A trim panel covers the openings in the roof of a toy quadcopter and is the face that buyers see first. Measured in mm from the craft's centre and the ground, its bed in the roof is flat at z 45, runs from x -35.55 to 34.35, is 27.7 wide and has 5.65 corners; two 3.6 posts with pilot holes rise to z 46.2 at (25.2, ±8.4) for 1.7 thread-forming socket screws with heads 3 across and 1.2 high, and a 4 mm well at (-31, 0) goes down to z 42.7, with a hole for another 1.7 thread-forming screw from inside. The craft may be 55 high in all, the panel carries only the grip of a hand, and we need 100,000 a year.

The panel is a shallow ABS tray, moulded with 1 mm walls that thin to 0.77 mm at the foot of the rear slope. At 69.6 x 27.4 mm it leaves 0.15 mm all round in its bed, and its edges slope in to a top at z 47.8.

Two bosses come down onto the posts at z 46.2. The screw heads sit in 3.3 mm wells from z 47.2, so with 1.2 mm of height they end at 48.4, level with the raised discs around them. At the front a 3.6 mm post reaches down into the well and takes its screw from inside, so no third head shows.

Six ribs, 1.3 mm wide and 0.6 mm high, run along the top with rounded edges. The whole stays well under 55 mm.

The part in CadQuery (millimetres):

```python
"""Top panel."""

from math import radians, tan
import cadquery as cq

WALL = 1
DRAFT = 1
SIDES = (-1, 1)
PANEL_X0, PANEL_X1, PANEL_W, PANEL_R = -35.4, 34.2, 27.4, 5.5
PANEL_Z, PANEL_EDGE_Z, PANEL_TOP = 45, 46.2, 47.8
PANEL_RIBS, RIB_X0, RIB_X1, RIB_W = (3.7, 7.1, 10.4), -32.3, 21, 1.3
PANEL_SCREWS, PANEL_SCREW_Z = [(25.2, s * 8.4) for s in SIDES], 47.2
PANEL_POST, PANEL_POST_Z = (-31, 0), 42.7
BOSS_D = 3.6
PILOT_D = 1.35
CLEAR_D = 1.9


def lean(height, angle=DRAFT):
    return height * tan(radians(angle))


def turned(points, at=(0, 0)):
    """A profile of (radius, z) turned about z."""
    profile = cq.Workplane("XZ").polyline(points).close()
    return profile.revolve(360, (0, 0, 0), (0, 1, 0)).translate((*at, 0))


def post(d, z0, z1, taper=0, at=(0, 0)):
    """A round of diameter d at z0, carried to z1 and narrowing by taper."""
    return turned([(0, z0), (d / 2, z0), (d / 2 - lean(abs(z1 - z0), taper), z1), (0, z1)], at)


def pilot(z0, z1, at=(0, 0)):
    """A screw's pilot hole with its lead-in at z0."""
    way = 1 if z1 > z0 else -1
    return turned([(0, z0), (PILOT_D / 2 + 0.3, z0), (PILOT_D / 2, z0 + 0.3 * way), (PILOT_D / 2, z1), (0, z1)], at)


def panel_body(inset=0.0, bottom=PANEL_Z):
    rows = [(bottom, 0, 0, 0, PANEL_R), (PANEL_EDGE_Z - inset / 2, 0.05, 0.05, 0.05, PANEL_R), (PANEL_TOP - inset, 2.2, 5.2, 1.3, 3.6)]  # z; drawn in at front, rear and sides; radius
    wires = []
    for z, front, rear, side, radius in rows:
        x0, x1 = PANEL_X0 + front + inset, PANEL_X1 - rear - inset
        outline = cq.Workplane("XY", origin=((x0 + x1) / 2, 0, z)).rect(x1 - x0, PANEL_W - 2 * (side + inset)).val()
        wires.append(outline.fillet2D(radius - inset, outline.Vertices()))
    return cq.Workplane(obj=cq.Solid.makeLoft(wires, True))


panel = panel_body().cut(panel_body(WALL, PANEL_Z - 1))

top = cq.Workplane("XY", origin=(0, 0, PANEL_TOP))
for y in PANEL_RIBS:
    start = RIB_X0 + (0.8 if y == PANEL_RIBS[-1] else 0)
    ribs = top.pushPoints([((start + RIB_X1) / 2, side * y) for side in SIDES]).slot2D(RIB_X1 - start, RIB_W).extrude(0.6)
    panel = panel.union(ribs)
panel = panel.union(top.pushPoints(PANEL_SCREWS).circle(2.7).extrude(0.6))
panel = panel.faces(">Z").edges().fillet(0.45)

for at in PANEL_SCREWS:
    panel = (
        panel.union(post(5.2, PANEL_SCREW_Z - 1, PANEL_TOP - 0.5, -1, at))
        .cut(post(3.3, PANEL_SCREW_Z, 50, 0, at))
        .cut(post(CLEAR_D, PANEL_Z, 50, 0, at))
    )
panel = panel.union(post(BOSS_D, PANEL_POST_Z, PANEL_TOP - 0.5, -1, PANEL_POST))  # screwed from inside
panel = panel.cut(pilot(PANEL_POST_Z, PANEL_TOP - WALL, PANEL_POST))

result = panel
```
